- Four of these carry a 5 kg fuel cell module on rubber mounts under a drone. 8 a year.
- Datum: the mount's upright axis; x points away from the module.
- Mount: 15 mm across, below the part, with an M4 stud 10 mm long pointing up. Its top is level with the module's top.
- Module: two M3 threads in its frame at x = −24, y = ±6, under a 0.8 mm cover sheet. Frame and cover end at about x = −16.
- A hanger's upright web stands at x = 12, and the module sways on its mounts.
- Load: 38 N upward at the stud, in a landing at 3 g.
- Outdoors.

With stud and threads on one level, a flat tongue joins them. It is cut by laser from 3 mm 6061-T6, 37 mm long and 24 mm wide.

The mount pushes up 24 mm from the screws, which makes 38 × 24 = 912 N mm. Across the two screw holes 17.2 mm of width remain, so the stress is 912 / (17.2 × 3² / 6) = 35 MPa.

The lug levers on its inner end. A heel of 5 mm behind the screws keeps their pull down to 38 × 29 / 5 = 220 N, shared by two M3. Outside the stud it ends after 8 mm, so 4 mm stay free to the hanger's web for the module's sway.

On the 10 mm stud, 7 mm are left above the lug for a lock nut.

CAD program (build123d, mm):

```python
"""Module lug. The mount's stud passes its origin"""

from build123d import *

M3_CLEAR = 3.4
M4_CLEAR = 4.5
CELL_W = 200
COVER_T = 0.8
CASE_PLAY = 0.2
CELL_INSIDE = CELL_W - 2 * (COVER_T + CASE_PLAY)
STACK_W = 170
RAIL_X = (CELL_INSIDE + STACK_W) / 4
MOUNT_X = 116
LUG_T, LUG_W, LUG_END, LUG_HEEL, LUG_SCREW_PITCH = 3, 24, 8, 5, 12
CUT = Mode.SUBTRACT
LUG_SCREWS = [(RAIL_X - MOUNT_X, side * LUG_SCREW_PITCH / 2) for side in (1, -1)]  # from the mount

with BuildPart() as lug:
    with BuildSketch():
        with Locations((LUG_END, 0)):
            RectangleRounded(LUG_END + MOUNT_X - RAIL_X + LUG_HEEL, LUG_W, LUG_T, align=(Align.MAX, Align.CENTER))
        Circle(M4_CLEAR / 2, mode=CUT)
        with Locations(*LUG_SCREWS):
            Circle(M3_CLEAR / 2, mode=CUT)
    extrude(amount=LUG_T)

result = lug.part
```
